- Bottom of the tray in which nine flat coils are laid out and potted. It stays on as the winding's lower skin.
- The tray's rim is a tube, 190 outside and 187 inside, glued on top.
- Below lies an aluminium hub flange, 74 across. Its 53.8 spigot has a 0.4 mm radius at the root.
- Three M4 screws pass through on a 64 circle, 120° apart.
- Magnets sweep past 1.25 mm below it. Coils take 11 mm of the winding's 12 mm, and resin must cover them on top.
- Braking passes up to 70 N m between winding and hub through this part.
- Up to 62 V between leads; the copper runs hot.
- 2,000 a year.

Only 1 mm is left over and under the coils, so I give half to this floor and half to the resin above. At 0.5 mm the piece must insulate, keep its strength when hot and carry no eddy currents in the magnets' field. Metal sheet fails on the first and the last, and plain plastic film would sag under the coils. G10 glass laminate does all three jobs. It is routed from sheet in clamped stacks, with the dust drawn off: a laser would burn the epoxy to harmful fumes and leave charred edges, which can conduct.

The disc is 190 mm across, flush with the rim. Its bore is 54.8 mm, half a millimetre clear of the spigot all round, so it passes the root radius and lies flat on the flange. Three 4.5 mm holes clear the screws.

The floor is bonded to the flange as well as clamped. Between radii of 27.4 and 37 mm the 70 N m makes only about 1.3 MPa of shear, which epoxy holds easily.

The part in CadQuery (millimetres):

```python
"""Stator floor. With the rim, the tray in which the winding is laid out and potted. Its origin lies in the stator's middle plane."""

import cadquery as cq

TOOL_R = 0.4  # in the inside corners of turned faces
STATOR_D = 190
STATOR_BORE = 54
STATOR_T = 12
TRAY_FLOOR_T = 0.5
STATOR_SCREWS = dict(radius=32, count=3, first=60, d=4, length=25)  # first: the angle of the first bolt; d and length are the bolt's
CLEARANCE = {4: 4.5, 5: 5.5, 6: 6.6, 8: 9, 12: 13.5}  # ISO 273

floor = (
    cq.Workplane("XY", origin=(0, 0, -STATOR_T / 2))
    .circle(STATOR_D / 2)
    .circle(STATOR_BORE / 2 + TOOL_R)
    .extrude(TRAY_FLOOR_T)
    .polarArray(STATOR_SCREWS["radius"], STATOR_SCREWS["first"], 360, STATOR_SCREWS["count"])
    .circle(CLEARANCE[STATOR_SCREWS["d"]] / 2)
    .cutBlind(TRAY_FLOOR_T)
)

result = floor
```
